- It ties a packer's deck and seat to the main frame, one on each flank of a vehicle.
- Positions are y back from the deck's front edge and z up from the ground. All tubes named first are 35 mm square with their outer faces in one vertical plane, against which this part lies.
- Deck rail: top at z 630. Seat rail: top at z 868, from y 482 to 1,050. A sloping tube joins them from y 345.
- Main beam: its end is at y 1,050, its underside at z 785, right above this part's plane. Axle tube: front face at y 1,150, z 625 to 785.
- A step's cross tube stands in the way up to y 360.
- A cover panel needs three M5 threads at (470, 665), (690, 660) and (960, 810).
- Load: 3 kN down, centred 530 mm ahead of the beam's end.
- Twelve a year, outdoors.

Deck and seat hang forward of the frame, so the two rails need a web between them. At the beam's end the moment is 3 kN x 0.53 m = 1.6 kN m. A 3 mm plate, 248 mm deep there, sees 52 MPa even if the rails give no help. Mild steel is enough.

The plate laps the deck rail by 20 mm and the seat rail by 25 mm, which leaves edges for fillet welds. Its front edge follows the sloping tube and starts at y 368, 8 mm behind the step's tube. At the back it doesn't stop at the beam: a tongue 175 mm high runs on beneath it to the axle tube, so the load has two ways into the frame.

Three millimetres is thin for an M5 thread, so three 6.4 mm holes take clinch nuts, pressed in after painting. The blank is flat and laser-cut, and serves either side.

The model, in FreeCAD:

```python
"""Cheek. The web that carries deck and seat: it runs on under the side beam to the axle tube."""

import FreeCAD as App
import Part
from FreeCAD import Vector
import math

X = Vector(1, 0, 0)
CLINCH_HOLE = 6.4  # for an M5 self-clinching nut
BEAM = (60, 140, 5, 10)
AXLE = (120, 160, 8, 16)
FRAME_Z = 925
UNDER_Z = FRAME_Z - BEAM[1]
BOX_Y = 1050
PLATE = 3
DECK_Z = 630
STEP_DEEP = 360
SLOPE_Y, SLOPE_LEAN, BEARER_Z = 345, 30, 868
SLOPE_TOP = SLOPE_Y + (BEARER_Z - DECK_Z) * math.tan(math.radians(SLOPE_LEAN))
GUARD_SCREWS = ((470, 665), (690, 660), (960, 810))  # y, z
NEAR_Y = 1210


low, axle, top = DECK_Z - 20, NEAR_Y - AXLE[0] / 2, BEARER_Z - 10
corners = [
    (STEP_DEEP + 8, low),
    (axle, low),
    (axle, UNDER_Z),
    (BOX_Y, UNDER_Z),
    (BOX_Y, top),
    (SLOPE_TOP + 5, top),
    (STEP_DEEP + 8, DECK_Z + 20),
]
points = [Vector(-PLATE / 2, y, z) for y, z in corners]
outline = Part.makePolygon(points + points[:1])
cheek = Part.Face(outline).extrude(X * PLATE)

holes = [Part.makeCylinder(CLINCH_HOLE / 2, PLATE, Vector(-PLATE / 2, y, z), X) for y, z in GUARD_SCREWS]
cheek = cheek.cut(holes)

result = cheek
Part.show(result)
```
